The base is the rear half of a contactor's case. It holds the magnet and mounts the 195 g unit on a TH 35-7.5 rail or by M4 screws at 35 x 50 to 35 x 51 mm, heads up to 7 mm.

Heights are from the rear face, the rest from the middle. The front half meets it at 26.8, on 45 x 44 mm. Its four arms reach in at 18.5 left and right, with barbs 3.6 wide that catch at 15.5. The magnet lies at 13 to 25, 39.2 long and centred, outer legs 13 to 18.5 above and below; its right part slides 3 mm. The coil former must stop at 7.2 right. Rubber pads, 20 x 24 x 1, stand at both magnet ends. A partition rests on the base at 25.2. A rail latch, 5.8 x 3, slides upwards at the top against a spring, which gives 24 N as the rail comes free. We make 300,000 a year; moulds take four slides.

One piece has to be magnet tray, rail foot and panel flange, so it is moulded in flame-retardant PA6-GF30, with four slides for the outside, hooks and latch grooves. Walls are 1.5 mm and the floor over the rail 1.6.

Ribs 1.2 mm thick carry the magnet's outer legs, and taller ones beside them guide the armature and support the partition. A ramped stop takes the coil former's end. Further ribs keep each rubber pad upright.

The rail recess has a deep hook above and a shallow one below at each side. Their gap is 1.6 mm at the mouth, for the rail's 1 mm lip. Pushing the body down against the latch frees the lower pair.

The fixing slots are 4.7 mm long, so M4 screws fit from 49.8 to 51.2 mm apart. Flutes 0.6 mm deep in the body clear their heads. Windows of 4 x 2.4 mm take the arms' barbs.

CAD program (build123d, mm):

```python
"""Base. x runs right and z up from the middle; y runs rearward from the face of the contactor's cover, so a height in the brief is 57 - y."""

from build123d import *

WIDTH, HEIGHT, DEPTH = 45, 58, 57
SIDE_X, BODY_Z, WALL, DRAFT = WIDTH / 2, 22, 1.5, 0.5
FIT = 0.1
PLAY = 0.2
EDGE_R = 0.4
SIDES = (1, -1)
SEAM_Y, FLANGE_Y, FLOOR_Y, RAIL_Y = 30.2, 49.2, 51, 52.6
PITCH = 8.6
END_X = 19.6
MAGNET_Y = 38
STACK = 12
OUTER_LEG = (13, 18.5)
CORE_X = -END_X
BOBBIN_X = (-14.8, 7.2)
BOBBIN_H = 25.6
RIB_XS, RIB_T, RIB_Y, RIB_Z = (-10, 1, 10.5), 1.2, MAGNET_Y - STACK / 2 - PLAY, OUTER_LEG[0] + 0.5
CUSHION_H = 24
CUSHION_T = 1
ARM_W = 5
ARM_Y = 41.5
BARB_W = 3.6
BARB_L = 2.4
ARM_X, INNER_Z = SIDE_X - WALL - ARM_W / 2, BODY_Z - WALL
RAIL_Z, HOOK_Z, SLOT_Z, HOOK_Y, HOOK_W = 17.6, 16.4, 19.4, 54.2, 3
FIX_X, FIX_Z, FIX_WS, FIX_H, FIX_R, HOLE_Z, HOLE_D = 17.5, 25.25, (4.2, 4.5), 4.7, 1.4, 25.3, 2.8
RELIEF_D, RELIEF_L, RELIEF_DEPTH = 8.4, 13, 0.6
SOCKET_Y, SOCKET_ZS, SOCKET_D = 54.8, (20.8, -20), 2.2
RIM_Z, WEB_X = 27.9, 13
LATCH_W = 5.8
LATCH_T = 3
GUIDE_Z = 23.6
LIP_X = 1.9


def at_y(y):
    """A plane that faces the front, y behind the cover's face."""
    return Plane.XZ.offset(-y)


def drafted(part, amount, mode=Mode.ADD, angle=DRAFT):
    """Extrudes the open sketch with mould draft, narrowing away from its plane."""
    plane = part.pending_face_planes[0]
    prisms = extrude(amount=amount, mode=Mode.PRIVATE).solids()
    add([p.draft(p.faces().filter_by(plane, reverse=True), plane, angle if amount > 0 else -angle)
         for p in prisms], mode=mode)


def patches(xs, width, z0, z1, sides=SIDES, mode=Mode.ADD):
    """Sketches a rectangle from z0 to z1 at each x, above and below the middle."""
    with Locations([(x, s * (z0 + z1) / 2) for x in xs for s in sides]):
        Rectangle(width, z1 - z0, mode=mode)


def corners(x0, x1, z0, z1, sides=SIDES, mode=Mode.ADD):
    """Sketches a rectangle and its mirror images left and right, above and below."""
    patches([s * (x0 + x1) / 2 for s in SIDES], x1 - x0, z0, z1, sides, mode)


with BuildPart() as base:
    with BuildSketch(at_y(FLANGE_Y)):
        RectangleRounded(WIDTH, HEIGHT, 2 * EDGE_R)
    extrude(amount=FLANGE_Y - DEPTH)
    fillet(base.edges().group_by(Axis.Y)[0], EDGE_R)
    with BuildSketch(at_y(SEAM_Y)):
        Rectangle(WIDTH, 2 * BODY_Z)
    extrude(amount=SEAM_Y - RAIL_Y)
    # Rail recess, with a deep hook above and a shallow one below at each side
    with BuildSketch(at_y(RAIL_Y)):
        patches([0], WIDTH + 2, -RAIL_Z, SLOT_Z, [1])
    drafted(base, RAIL_Y - DEPTH, Mode.SUBTRACT, -DRAFT)
    with BuildSketch(Plane.YZ.offset(-SIDE_X), Plane.YZ.offset(SIDE_X - HOOK_W)):
        Polygon((HOOK_Y, HOOK_Z), (DEPTH, HOOK_Z), (DEPTH, BODY_Z), (HOOK_Y - 0.6, SLOT_Z + FIT),
                (HOOK_Y, SLOT_Z - 0.6), align=None)
        Polygon((HOOK_Y, -HOOK_Z), (HOOK_Y - 0.4, -RAIL_Z - FIT), (DEPTH, -BODY_Z), (DEPTH, -HOOK_Z - 2),
                (HOOK_Y + 0.8, -HOOK_Z), align=None)
    extrude(amount=HOOK_W)
    # Sockets for the pins that couple two contactors
    with BuildSketch(Plane.YZ.offset(-SIDE_X), Plane.YZ.offset(SIDE_X)):
        with Locations([(SOCKET_Y, z) for z in SOCKET_ZS]):
            Circle(SOCKET_D / 2)
    extrude(amount=HOOK_W, both=True, mode=Mode.SUBTRACT)
    # Magnet room with its seats and guides
    with BuildSketch(at_y(SEAM_Y)):
        Rectangle(WIDTH - 2 * WALL, 2 * INNER_Z)
    drafted(base, SEAM_Y - FLOOR_Y, Mode.SUBTRACT)
    for z, y in ((RIB_Z, MAGNET_Y + STACK / 2 + FIT), (OUTER_LEG[1] + FIT, RIB_Y)):
        with BuildSketch(at_y(FLOOR_Y)):
            patches(RIB_XS, RIB_T, z, BODY_Z - 1)
        drafted(base, FLOOR_Y - y)
    tops = base.edges().filter_by(Axis.X).filter_by_position(Axis.Y, RIB_Y - FIT, RIB_Y + FIT)
    chamfer(tops.filter_by_position(Axis.Z, 1 - INNER_Z, INNER_Z - 1), 0.6)
    # Ramped stop of the bobbin
    with BuildSketch():
        with Locations((BOBBIN_X[1], FLOOR_Y)):
            Polygon((0, 0), (0, -2), (0.8, -3.8), (WALL, -3.8), (WALL, 0), align=None)
    extrude(amount=BOBBIN_H / 2 - 2, both=True)
    # A cushion stands between ribs at each end
    with BuildSketch(at_y(FLOOR_Y)):
        corners(END_X + 0.4, SIDE_X - 1, CUSHION_H / 2 + PLAY, CUSHION_H / 2 + PLAY + RIB_T)
    drafted(base, FLOOR_Y - MAGNET_Y)
    with BuildSketch(at_y(FLOOR_Y)):
        corners(END_X - RIB_T, END_X, 0, CUSHION_H / 4 - 2)
    drafted(base, 5)
    # The left one is squeezed by a fifth and holds the bobbin on its stop; the right one stops the armature
    with BuildSketch(at_y(FLOOR_Y)):
        patches([CORE_X - CUSHION_T - 0.3], RIB_T, CUSHION_H / 4, CUSHION_H / 4 + RIB_T)
        patches([END_X + CUSHION_T + 0.45], RIB_T, CUSHION_H / 4, CUSHION_H / 2 - 2)
    drafted(base, FLOOR_Y - MAGNET_Y + STACK / 2)
    # Windows for the housing's snap arms
    with Locations([(s * ARM_X, ARM_Y + BARB_L / 2, t * BODY_Z) for s in SIDES for t in SIDES]):
        Box(BARB_W + 2 * PLAY, BARB_L, 2 * (WALL + PLAY), mode=Mode.SUBTRACT)
    # The flanges are cored from the rear
    with BuildSketch(at_y(DEPTH)):
        corners(WEB_X + RIB_T, SIDE_X - WALL, BODY_Z + 0.8, RIM_Z)
    drafted(base, DEPTH - FLANGE_Y - 2.5, Mode.SUBTRACT)
    with BuildSketch(at_y(DEPTH)):
        patches([0], 2 * WEB_X, BODY_Z, RIM_Z, [-1])
        corners(LATCH_W / 2 + PLAY, WEB_X, BODY_Z, RIM_Z, [1])
        patches([0], LATCH_W + 3, SLOT_Z, GUIDE_Z, [1], Mode.SUBTRACT)
    drafted(base, DEPTH - FLANGE_Y - RIB_T, Mode.SUBTRACT)
    with BuildSketch(at_y(DEPTH)):
        patches([0], WIDTH - 2 * (HOOK_W + RIB_T), RAIL_Z + RIB_T, BODY_Z - RIB_T, [-1])
    drafted(base, DEPTH - RAIL_Y, Mode.SUBTRACT)
    # Guide of the rail latch: an open channel with a groove at each side
    with BuildSketch(at_y(DEPTH)):
        patches([0], 2 * LIP_X + PLAY, RAIL_Z, RIM_Z, [1])
        patches([0], LATCH_W + 2, GUIDE_Z, RIM_Z, [1])
    drafted(base, DEPTH - RAIL_Y, Mode.SUBTRACT)
    with BuildSketch(at_y(RAIL_Y)):
        corners(LIP_X, LATCH_W / 2 + PLAY, RAIL_Z, HEIGHT / 2, [1])
    extrude(amount=-LATCH_T - FIT - PLAY, mode=Mode.SUBTRACT)
    with BuildSketch(at_y(FLANGE_Y)):
        for s, width in zip(SIDES, FIX_WS):
            with Locations((s * FIX_X, FIX_Z), (s * FIX_X, -FIX_Z)):
                RectangleRounded(width, FIX_H, FIX_R)
        with GridLocations(PITCH, 2 * HOLE_Z, 3, 2):
            Circle(HOLE_D / 2)
    extrude(amount=FLANGE_Y - RAIL_Y, mode=Mode.SUBTRACT)
    # Shallow flutes clear screw heads of 7 on 50 centres, and of 8 on 51
    with BuildSketch(at_y(FLANGE_Y)):
        with GridLocations(2 * FIX_X, 2 * (BODY_Z - RELIEF_DEPTH) + RELIEF_D, 2, 2):
            Circle(RELIEF_D / 2)
    extrude(amount=RELIEF_L, mode=Mode.SUBTRACT)

result = base.part
```
